At each end of a transformer's low-voltage foil winding, this part covers the foil's bare edges and packs the 520 mm winding out to the 540 mm height of its core tube, under a clamping force of up to 32 kN. From the limb's axis, the tube outside is an oval of radius 106 mm about centres 40 mm in front and behind, and the winding's outside has a radius of 137 mm about centres 40 mm in front and 60 mm behind; about the latter centres runs an oil duct from radius 119 to 124.1 mm, which must stay open and is interrupted for 116 mm across the rear. Two copper bars 80 mm wide pass through the rear at both ends of the winding; the oil reaches 100 °C, and 1200 parts are needed a year.

The ring has to insulate, carry pressure and let oil through, so I rout it from laminated pressboard 10 thick; two of them make up the 20 between winding and tube.

Its outline follows tube and winding. A gap 92 wide at the rear passes the 80 wide bars with 6 at each side. Slots 5.1 wide lie exactly over the duct. A bridge 10 wide at each side ties the inner and outer strips together; without it they would be joined only by the 12 wide lands beside the gap. The slots' corners have a radius of 2.2, which a cutter of 4 can follow.

About 25,000 mm² of board remains. Even if this ring took the whole force, the mean pressure would be 32,000 / 25,000 = 1.3 MPa.

The model, in CadQuery:

```python
"""LV end ring. Covers the foil's edges; open at the rear, so that it goes on past the welded bars."""

import cadquery as cq

COIL_STRAIGHT, LEAD_BULGE = 40, 20  # oval coils, longer at the rear where the lead bars lie
LV_R = (106, 137)
HV_R = (150.2, 188)
DUCT = 5.1
LV_DUCT_R = 119
DUCT_CORNER = 2.2
LV_DUCT_SHUT, LV_RING_TIE = 116, 10  # across the lead bars, and across the end ring's slot at each side
END_RING_T = 10
END_RING_GAP = 92


def oval(radius, bulge):
    return (
        cq.Workplane("XY")
        .center(0, bulge / 2)
        .slot2D(2 * COIL_STRAIGHT + bulge + 2 * radius, 2 * radius, 90)
        .extrude(END_RING_T)
    )


def rear_gap(width, length):
    return cq.Workplane("XY").box(width, length, END_RING_T, centered=(True, False, False))


def lv_duct():
    """Open all round the winding, but for the lead bars."""
    band = oval(LV_DUCT_R + DUCT, LEAD_BULGE).cut(oval(LV_DUCT_R, LEAD_BULGE))
    return band.cut(rear_gap(LV_DUCT_SHUT, 2 * LV_R[1]))


def is_slot_end(edge):
    """At the side ties or beside the lead bars, not where a straight runs into an arc."""
    center = edge.Center()
    return abs(center.y - LEAD_BULGE / 2) < LV_RING_TIE or abs(center.x) < LV_DUCT_SHUT


def slotted_ring(section, ducts):
    """Packs a winding's end level with the core tube, and leaves its ducts open."""
    return section.cut(ducts.edges("|Z").filter(is_slot_end).fillet(DUCT_CORNER))


ties = (
    cq.Workplane("XY")
    .center(0, LEAD_BULGE / 2)
    .rect(2 * LV_R[1], LV_RING_TIE)
    .extrude(END_RING_T)
)
slots = lv_duct().cut(ties)
blank = slotted_ring(oval(LV_R[1], LEAD_BULGE).cut(oval(LV_R[0], 0)), slots)
end_ring = blank.cut(rear_gap(END_RING_GAP, 2 * HV_R[1]))

result = end_ring
```
